Three outlet valves stand upright in the top of a pump's manifold, and one removable part must shut all three in against water at 200 bar. From the middle valve's axis on the flat top face, the valves lie at -81, 0 and 81 mm in 66 mm bores, each with a recess for an O-ring out to 75 mm, and eight M16 holes, 26 mm deep, lie at ±40 and ±121 mm along the row and 26 mm to either side of it. Pressure stands under all three at once, 88 kN each, and a disc spring on each valve adds 0.6 kN; the pump works outdoors in spray, and 300 are made a year.

Pressure alone makes 265 kN, and the inner four screws take the most: a quarter of the load of each of two neighbouring valves, or 44 kN apiece. That is 282 MPa in an M16 thread, within reach of class 10.9 screws.

I cast the cover in ductile iron, which is tough under pulsing pressure, and plate it with nickel against the water. It is 23.5 mm thick under the screw heads. Over each valve, where it bends most, an arched hump brings the depth to 46.5 mm, and a sand mould gives that shape without machining.

The underside is one flat milled face, since the O-rings lie in the manifold. At 82 mm wide, the 26 mm screw seats would leave a 2 mm rim along the edges, so they are milled out over the side.

The part in FreeCAD (millimetres):

```python
"""Outlet cover."""

import math

import FreeCAD as App
import Part
from FreeCAD import Vector

STOCK = 3  # on the machined faces of castings
CLEAR = {6: 6.6, 10: 11, 16: 17.5}
SPOT = {6: 11, 10: 18, 16: 26}
OUTLETS = (-81, 0, 81)
TOP_COVER = (278, 82, 14)
TOP_COVER_T = 23.5
RUN_OUT = 17


def rounded_outline(length, width, corner, z):
    x, y = length / 2 - corner, width / 2 - corner
    centres = [(x, y), (-x, y), (-x, -y), (x, -y)]
    arcs = [
        Part.makeCircle(corner, Vector(cx, cy, z), Vector(0, 0, 1), 90 * i, 90 * (i + 1))
        for i, (cx, cy) in enumerate(centres)
    ]
    edges = []
    for arc, following in zip(arcs, arcs[1:] + arcs[:1]):
        start = arc.valueAt(arc.LastParameter)
        end = following.valueAt(following.FirstParameter)
        edges += [arc, Part.makeLine(start, end)]
    return Part.Wire(edges)


def valve_cover(size, thickness, humps, chord, rise, crest, foot):
    """A cast plate with an arched hump over each valve."""
    length, width, corner = size
    r = (chord ** 2 / 4 + rise ** 2) / (2 * rise)
    section = [(-foot / 2, r - rise - 3), (foot / 2, r - rise - 3), (crest / 2, r), (-crest / 2, r)]
    profile = Part.Face(Part.makePolygon([Vector(x, y, 0) for x, y in section + section[:1]]))
    hump = profile.revolve(Vector(0, 0, 0), Vector(1, 0, 0), 180)
    crest_edges = [
        e for e in hump.Edges if isinstance(e.Curve, Part.Circle) and e.Curve.Radius > r - 1
    ]
    hump = hump.makeFillet(6, crest_edges)
    hump = hump.common(
        Part.makeBox(2 * foot, 3 * r, 2 * r, Vector(-foot, -1.5 * r, r - rise - 1))
    )

    height = thickness + 1.6 + STOCK
    inset = height * math.tan(math.radians(1.5))
    bottom = rounded_outline(length, width, corner, -STOCK)
    top = rounded_outline(length - 2 * inset, width - 2 * inset, corner - inset, height - STOCK)
    cover = Part.makeLoft([bottom, top], True, True)
    top_face = max(cover.Faces, key=lambda f: f.CenterOfMass.z)
    cover = cover.makeFillet(2, top_face.Edges)
    for x in humps:
        cover = cover.fuse(hump.translated(Vector(x, 0, thickness + rise - r)))
    return cover


OUTLET_COVER_HOLES = [(sx * x, sy * 26) for sx in (-1, 1) for x in (40, 121) for sy in (-1, 1)]


def screw_seat(x, y, z):
    side = 1 if y > 0 else -1
    radius = SPOT[16] / 2
    left, right = Vector(x - radius, y, z), Vector(x + radius, y, z)
    # The screw seats run out through the cover's long edges
    way_out = Vector(0, side * RUN_OUT, 0)
    arc = Part.Arc(left, Vector(x, y - side * radius, z), right).toShape()
    sides = Part.makePolygon([right, right + way_out, left + way_out, left])
    return Part.Face(Part.Wire([arc] + sides.Edges)).extrude(Vector(0, 0, 60))


def bolt_down(cover, places, size, thickness):
    length, width, _ = size
    stock = Part.makeBox(
        length + 10,
        width + 10,
        2 * STOCK,
        Vector(-(length + 10) / 2, -(width + 10) / 2, -2 * STOCK),
    )
    cover = cover.cut(stock)
    for x, y in places:
        hole = Part.makeCylinder(CLEAR[16] / 2, thickness, Vector(x, y, 0))
        cover = cover.cut(hole).cut(screw_seat(x, y, thickness))
    return cover.removeSplitter()


cover = valve_cover(TOP_COVER, TOP_COVER_T, OUTLETS, 76, 23, 22, 58)
result = bolt_down(cover, OUTLET_COVER_HOLES, TOP_COVER, TOP_COVER_T)
Part.show(result)
```
